Please design the piece that closes the top of the steel column under our robot arm and takes the arm's seat. All sizes are about the column's axis.

Below is a tube, 220 mm outside with a 6 mm wall, to which the piece is welded. Above lies a machined seat plate, 245 mm across, with a pilot 120 mm in diameter that reaches down 4 mm. The plate is bedded on filled epoxy, so it makes up for weld distortion. Six M10 screws come down through it on a 164 mm circle and project 12 mm below its face. The arm's cable passes up the middle.

A sheet-metal sleeve of 250 mm bore surrounds everything. In a brake stop the arm puts a moment of about 900 N m on the joint. 500 a year.

Six screws have to hold 900 N m on a 164 mm circle: the most loaded one pulls 4 x 900 / (6 x 0.164) = 3.7 kN. They sit 22 mm inside the tube's inner wall, so the ring bends between screw and weld. At 15 mm thickness a sixth of the ring, 109 mm wide at the wall, sees 3,700 x 22 / 4,090 mm³ = 20 MPa, low for S235. The thickness also takes the full 12 mm of screw.

The ring is laser cut from plate. Its 245 mm outside matches the seat plate, clears the sleeve and leaves a 12.5 mm ledge outside the tube for a fillet weld. The 120.8 mm bore passes the pilot with 0.4 mm all round and leaves the cable's way open.

The six holes are tapped M10 right through. The top stays unmachined, because the epoxy fills what the weld has pulled out of flat.

The model, in OpenSCAD:

```openscad
// Column flange.

$fn = 360;

FOOT_R = 122.5;
FOOT_BOLTS = 6;
COLUMN_FLANGE_T = 15;
MOUNT_PILOT = [60, 4];
MOUNT_SCREW = [10, 20];
MOUNT_SCREW_R = 82;
eps = 0.01;

module ring(inner, outer, z0, z1) {
    translate([0, 0, z0])
        difference() {
            cylinder(r = outer, h = z1 - z0);
            translate([0, 0, -eps])
                cylinder(r = inner, h = z1 - z0 + 2 * eps);
        }
}

module circle_of(r, count, start = 0) {
    for (k = [0 : count - 1])
        rotate([0, 0, start + 360 * k / count])
            translate([r, 0, 0])
                children();
}

module mount_screws() {
    circle_of(MOUNT_SCREW_R, FOOT_BOLTS)
        children();
}

module column_flange() {
    difference() {
        ring(MOUNT_PILOT[0] + 0.4, FOOT_R, 0, COLUMN_FLANGE_T);
        mount_screws()
            translate([0, 0, -eps])
                cylinder(d = MOUNT_SCREW[0], h = COLUMN_FLANGE_T + 2 * eps);
    }
}

column_flange();
```
